We're after the front wheel, without its tyre, for a chopper-style school robot, and it should look like a polished metal motorcycle wheel with spokes. It runs free on a fixed 5 mm steel journal. With the wheel's mid-plane as datum, a spacer touches the hub 12 mm inboard, and a retaining screw with a 6.9 mm head sits 1.3 mm outboard. The rubber tyre has two beads with a 52 mm bore, their outer faces 24 mm apart, which must be stretched on and stay on. The wheel may carry 23 N, indoors at walking pace. The yearly number is 10,000.

ABS is the choice because it moulds thin spokes cleanly and takes bright chrome plating. The tyre bed is an undercut, so the mould has two halves and two slides.

The bed is 53.6 mm in diameter, which stretches the beads by 1.6 mm. Lips 2 mm thick and 60.6 mm across stand on both sides, 24 mm apart, and hold them.

The hub's bore is 5.25 mm at the outer end and opens slightly inward for draft. It runs from 12 mm inboard to 1 mm outboard, so the wheel's mid-plane falls within the bearing and the load does not tip the wheel. The mean pressure is only 23 / (5 x 13) = 0.35 MPa. A well about 8 mm wide sinks the screw head.

Five pairs of spokes, 4.4 mm wide and 2.2 mm thick, form a shallow dome that stays inside the outer lip. Five thin gussets brace the long hub behind them.

The part in build123d (millimetres):

```python
"""Front rim."""

from math import radians, tan
from build123d import *

DRAFT = 1
FRONT_RIM_W, FRONT_LIP_R, FRONT_BED_R, FRONT_BORE_R = 28, 30.3, 26.8, 24.9
FRONT_PAIRS, FRONT_SPOKE_W, FRONT_SPOKE_T = 5, 4.4, 2.2
FRONT_DOME = ((5, 8.5), (16, 12.8), (FRONT_BORE_R + 1, 9.5))  # radius and height of the spokes' face
FRONT_HUB_R, FRONT_HUB_TOP, FRONT_WELL_R, FRONT_HUB_BORE = 6, 9.5, 4, 5.25
FRONT_BEARING = (-12, 1)
FRONT_GUSSET_T, FRONT_GUSSET = 1.3, [(3.5, -7), (5.5, -7), (8.3, 2), (8.5, 9), (5, 7.5), (5, 0), (3.5, 0)]  # behind each fork of the spokes
LIP_T = 2


def drum_points(width, lip, bed):
    """Section of a rim from outside: the tyre's bed, with a lip at each end."""
    half = [(bed, width / 2 - LIP_T), (lip + 0.03, width / 2 - LIP_T + 0.15), (lip, width / 2 - 0.4), (lip - 0.4, width / 2), (0, width / 2)]
    return half + [(r, -z) for r, z in half[::-1]]


def bore_points(bore, floor, end):
    """Section of a rim's hollow from z = floor out to z = end, with draft and a chamfer at its mouth."""
    side = 1 if end > floor else -1
    mouth = bore + abs(end - floor) * tan(radians(DRAFT))
    return [(0, floor), (bore, floor), (mouth, end - side * 0.4), (mouth + 0.4, end), (0, end)][::side]


low, seat = FRONT_BEARING
with BuildPart() as gussets:
    with BuildSketch(Plane.XY.offset(FRONT_HUB_TOP)):
        with PolarLocations(FRONT_HUB_R + 1, FRONT_PAIRS):
            Rectangle(8, FRONT_GUSSET_T)
    extrude(amount=low - FRONT_HUB_TOP, taper=0.6)
    with BuildSketch(Plane.YZ):
        Polygon(*FRONT_GUSSET, align=None)
    revolve(axis=Axis.Z, mode=Mode.INTERSECT)
with BuildPart() as rim:
    with BuildSketch(Plane.XZ):  # the dome that the spokes are cut from
        with BuildLine():
            face = ThreePointArc(*FRONT_DOME)
            back = ThreePointArc(*[(r, z - FRONT_SPOKE_T) for r, z in FRONT_DOME])
            Line(face @ 0, back @ 0)
            Line(face @ 1, back @ 1)
        make_face()
    revolve(axis=Axis.Z)
    with BuildSketch():  # five pairs of spokes; neighbours run together near the hub
        with PolarLocations(0, FRONT_PAIRS, 180 / FRONT_PAIRS):
            Polygon((3, 0.4), (27, 2.8), (27, 2.8 + FRONT_SPOKE_W), (3, 0.4 + FRONT_SPOKE_W), align=None)
            Polygon((3, -0.4 - FRONT_SPOKE_W), (27, -2.8 - FRONT_SPOKE_W), (27, -2.8), (3, -0.4), align=None)
    extrude(amount=FRONT_RIM_W, mode=Mode.INTERSECT)
    with BuildSketch(Plane.XZ):
        Polygon(*drum_points(FRONT_RIM_W, FRONT_LIP_R, FRONT_BED_R), align=None)
        for side in (1, -1):
            Polygon(*bore_points(FRONT_BORE_R, FRONT_DOME[2][1] - 0.4, side * FRONT_RIM_W / 2), align=None, mode=Mode.SUBTRACT)
        bore = FRONT_HUB_BORE / 2
        mouth = bore + (seat - low) * tan(radians(0.6))
        Polygon((mouth, low + 0.4), (mouth + 0.4, low), (bore + 2, low), (bore + 2.2, seat - 3), (FRONT_HUB_R - 0.2, seat - 1), (FRONT_HUB_R, FRONT_HUB_TOP - 1.6),
                (FRONT_HUB_R - 0.05, FRONT_HUB_TOP), (FRONT_WELL_R + 0.15, FRONT_HUB_TOP), (FRONT_WELL_R - 0.05, seat), (bore, seat), align=None)
    revolve(axis=Axis.Z)
    add(gussets.part)

result = rim.part
```
